- Joins the motor, two rotor discs, a top bearing and a hand knob in a 2,500 rpm microplate centrifuge.
- Heights are from the motor's 8 mm collar, on which this part stands.
- Motor shaft: 5 mm, 15 mm long, with a flat from 4 mm up.
- Lower disc: 10 mm bore from 1 to 27 mm, a 2.5 mm cross hole at 22 mm, and a parallel 3 mm access hole at 10 mm facing the flat.
- Upper disc: 10 mm bore from 61 to 79.5 mm. Other parts set its height, so it must be retained but not clamped.
- Bearing: 6 mm bore, 87.5 to 92.5 mm, lowered on with the roof.
- Knob: 4 mm bore from 98 to 110 mm, M3 set screw at 103 mm.
- Worst case, one 40 g plate alone: 0.040 × 0.054 × 262² = 148 N at 25 mm.
- Sample drips possible; 3,000 a year.

Upper disc, bearing and knob are fitted from the top, so the diameters step down upward: 10, 6 and 4 mm. The shaft is turned from 10 mm bright bar, whose surface serves both discs as it is. Stainless 303 cuts easily and stands the drips.

The lower end is bored 5 mm and 17 mm deep for a 15 mm motor shaft, so the end face lands on the collar. The 2.5 mm wall gives an M2.5 set screw over five turns of thread. The cross pin's hole lies 2.25 mm above the drill point, in solid metal.

An E-clip groove starts 0.8 mm above the upper disc, which retains the disc without clamping it. Journal and spigot are 0.02 mm under size to slide into bearing and knob. The 10 mm shoulder stops 1 mm below the bearing, so only the motor sets the height.

The model, in OpenSCAD:

```openscad
// Rotor shaft, upright. The motor's collar is at z = 71, so a height in the brief is z - 71.

$fn = 96;

TOP_HUB_Z = [132, 150.5];
SHAFT_D = 10;
SHAFT_Z = 71;
JOURNAL_D = 6;
JOURNAL_PLAY = 0.02;
JOURNAL_Z = 157.5;
SPIGOT_D = 4;  // carries the knob
SPIGOT_Z = 168;
SHAFT_TOP = 180;
SOCKET_DEPTH = 17;
SET_SCREW_D = 2.5;
SET_SCREW_Z = 81;
CROSS_PIN_D = 2.5;
CROSS_PIN_Z = 93;
GROOVE_D = 8;
GROOVE_W = 1.1;
GROOVE_Z = TOP_HUB_Z[1] + 0.8;  // other parts set the upper disc's height, so its E-clip has end play
MOTOR_SHAFT = 5;

bore = MOTOR_SHAFT / 2;
r = SHAFT_D / 2;
journal = (JOURNAL_D - JOURNAL_PLAY) / 2;
spigot = (SPIGOT_D - JOURNAL_PLAY) / 2;
drilled = SHAFT_Z + SOCKET_DEPTH;

// A frame on the rotor's axis at height z, whose own z points to -y.
module across(z) {
    translate([0, 0, z]) rotate([90, 0, 0]) children();
}

module shaft() {
    difference() {
        rotate_extrude()
            polygon([
                [bore, SHAFT_Z], [r - 0.5, SHAFT_Z], [r, SHAFT_Z + 0.5],
                [r, GROOVE_Z], [GROOVE_D / 2, GROOVE_Z],
                [GROOVE_D / 2, GROOVE_Z + GROOVE_W], [r, GROOVE_Z + GROOVE_W],
                [r, JOURNAL_Z - 0.5], [r - 0.5, JOURNAL_Z], [journal, JOURNAL_Z],
                [journal, SPIGOT_Z - 0.5], [journal - 0.5, SPIGOT_Z], [spigot, SPIGOT_Z],
                [spigot, SHAFT_TOP - 0.5], [spigot - 0.5, SHAFT_TOP], [0, SHAFT_TOP],
                [0, drilled + bore / tan(59)], [bore, drilled]
            ]);
        across(CROSS_PIN_Z)
            cylinder(d = CROSS_PIN_D, h = 2 * SHAFT_D, center = true);
        across(SET_SCREW_Z)  // M2.5
            cylinder(d = SET_SCREW_D, h = SHAFT_D);
    }
}

shaft();
```
